The far end of a steering rack needs a bearing inside its support tube.
- Rack: 22 mm ground steel, sliding 55 mm each way from centre.
- Tube: 27 mm bore, with a shoulder 20 mm from its open end; past the shoulder the bore is 25 mm. A snap ring, 24.5 mm inside, sits in the bore from 2.5 mm to about 3.8 mm from that end.
- Side load from the tie rod: up to 2.0 kN.
- Rubber bellows at the two ends of the gear fill and empty in turn, so air must pass this bearing freely along the rack.
- Greased once at assembly, never again.
- 10,000 a year.

Sintered bronze suits a bearing that is never greased again, because its pores hold oil. Pressing also forms the air passages at no extra cost, provided they run straight along the axis.

The sleeve is 16 mm long and fills the room between shoulder and snap ring with 0.2 mm to spare. The air grooves take up to 4 mm of the 22 mm width that carries the load. Under 2.0 kN the pressure is then 2,000 / (18 × 16) = 6.9 MPa, which is light for a slow slide.

The bore is 22.1 mm, 0.1 mm over the rack. The outside is 27.04 mm, for a light press in the tube, and one end is reduced to lead it in. The press closes the bore by up to about 0.04 mm, which leaves the rack at least some 0.06 mm of play. Both diameters are sized after sintering.

Six grooves of 1 mm radius, centred on the rack's surface, let the air through. They reach 24 mm across, so neither the snap ring nor the shoulder covers them. They leave 1.5 mm of wall behind them.

CAD program (CadQuery, mm):

```python
"""Rack bush. Z runs into the tube from the bush's outer end, which lies 4 mm inside the tube's open end."""

import cadquery as cq

RACK_D = 22
BUSH_D = 27
BUSH_L = 16
BUSH_PRESS = 0.04
BUSH_PLAY = 0.1
BUSH_LEAD = 0.5
VENTS = 6
VENT_R = 1


def revolved(*outline):
    """A solid about z, from the corners (r, z) of its half section."""
    return cq.Workplane("XZ").polyline(outline).close().revolve(360, (0, 0, 0), (0, 1, 0))


stock = 0

bore, r = (RACK_D + BUSH_PLAY) / 2 - stock, (BUSH_D + BUSH_PRESS) / 2 + stock
sleeve = revolved((bore, 0), (r, 0), (r, BUSH_L - BUSH_LEAD), (r - 0.2, BUSH_L - BUSH_LEAD), (r - BUSH_LEAD, BUSH_L), (bore, BUSH_L))
vents = (  # air passes from bellows to bellows
    cq.Workplane("XY")
    .polarArray(RACK_D / 2, 180 / VENTS, 360, VENTS)
    .circle(VENT_R)
    .extrude(BUSH_L)
)

result = sleeve.cut(vents)
```
